Two of these hang side by side under a robot's gripper, each covering half of a carton 260 by 220 mm, and share out a vacuum of 0.6 bar to fifteen suction cups; 600 are needed a year, as light as is practical. From the centre of the top face, with y along the bar, four M6 screws come from the plate above at x = ±21, y = ±52 mm, and an 8 mm vacuum port with a 2 mm O-ring lies at y = 66 mm; the cups, 40 mm wide with M10 stems 10 mm long, hang below, and 11 mm end caps are held by four M4 screws each. Width may reach 128 mm and length 198 mm, users want to clamp sensors along the sides, and the carton's pull at 2 g is under 200 N.

A manifold of constant section, 600 times a year, is a case for an extrusion: one die gives the air chamber, sensor slots and screw ribs at once. 6063 aluminium extrudes well into hollow shapes.

The section is 126 by 52 mm, cut to 198 mm. Its floor is 10 mm thick, for the full length of the M10 stems, which stand 42 mm apart and leave 2 mm between cups. The roof is 5 mm. Even without help from the ribs, 0.6 bar over the 96 mm chamber bends it to about 17 MPa.

Two ribs, 12 mm wide and 14 mm deep, hang under the roof at x = ±21 mm. The M6 threads end inside them, so no screw opens the vacuum.

Each side has a T-slot with an 8 mm mouth, walled off from the chamber. The corners above and below it are solid and take the end caps' threads. After sawing, only holes and the O-ring's seat remain to be cut; the bar needs no paint.

The model, in CadQuery:

```python
"""Vacuum bar. The origin is the bar's centre, so the top face lies at z = 26 and the cups' face at z = -26."""

import cadquery as cq

PITCH = {4: 0.7, 6: 1}
GLAND_W = 2.7
GLAND_H = 1.5
BAR_W, BAR_H, BAR_L, BAR_ROOF, BAR_FLOOR = 126, 52, 198, 5, 10
BAR_SLOT = 8
CUP_PITCH = 42
CUP_THREAD = 10
VACUUM_Y = 66
VACUUM_D = 8


def tapped(size, depth):
    """A tapped hole's cutter, down from the origin: the thread, then the drill that goes before the tap."""
    r, pilot, deep = size / 2, (size - PITCH[size]) / 2, depth + 2 * PITCH[size]
    profile = [(0, 0), (r, 0), (r, -depth), (pilot, -depth), (pilot, -deep), (0, -deep - 0.6 * pilot)]
    return cq.Workplane("XZ").polyline(profile).close().revolve(360, (0, 0, 0), (0, 1, 0)).val()


roof = BAR_H / 2 - BAR_ROOF
floor = BAR_FLOOR - BAR_H / 2
BAR_SIDE = [(48, floor), (48, roof), (27, roof), (27, roof - 14), (15, roof - 14), (15, roof)]

hollow = (
    cq.Workplane("XZ")
    .polyline(BAR_SIDE + [(-x, z) for x, z in reversed(BAR_SIDE)])
    .close()
    .extrude(BAR_L / 2, both=True)
    .edges("|Y")
    .fillet(3)
)
side_hollows = (
    cq.Workplane("XZ")
    .pushPoints([(-56.5, 0), (56.5, 0)])
    .rect(7, 24)
    .extrude(BAR_L / 2, both=True)
    .edges("|Y")
    .fillet(3)
)
# the mouths of the T-slot in each side
slots = (
    cq.Workplane("XZ")
    .pushPoints([(-BAR_W / 2, 0), (BAR_W / 2, 0)])
    .rect(12, BAR_SLOT)
    .extrude(BAR_L / 2, both=True)
)

piece = (
    cq.Workplane("XY")
    .box(BAR_W, BAR_L, BAR_H)
    .edges("|Y")
    .fillet(4)
    .cut(hollow)
    .cut(side_hollows)
    .cut(slots)
)

# bar screws, M6 into the ribs
bar_thread = tapped(6, 13)
piece = (
    piece.faces(">Z")
    .workplane(origin=(0, 0, 0))
    .rarray(42, 104, 2, 2)
    .cutEach(lambda loc: bar_thread.moved(loc), True)
)

# vacuum port with its O-ring step
piece = (
    piece.faces(">Z")
    .workplane(origin=(0, 0, 0))
    .pushPoints([(0, VACUUM_Y)])
    .cboreHole(VACUUM_D, VACUUM_D + 2 * GLAND_W, GLAND_H, depth=BAR_ROOF + 1)
)

# cup threads through the floor
piece = (
    piece.faces("<Z")
    .workplane(origin=(0, 0, 0))
    .rarray(CUP_PITCH, CUP_PITCH, 3, 5)
    .hole(CUP_THREAD, BAR_FLOOR + 1)
)

# end screws, M4 at both ends
end_thread = tapped(4, 8)
for end in (">Y", "<Y"):
    piece = (
        piece.faces(end)
        .workplane(origin=(0, 0, 0))
        .rarray(112, 38, 2, 2)
        .cutEach(lambda loc: end_thread.moved(loc), True)
    )

result = piece
```
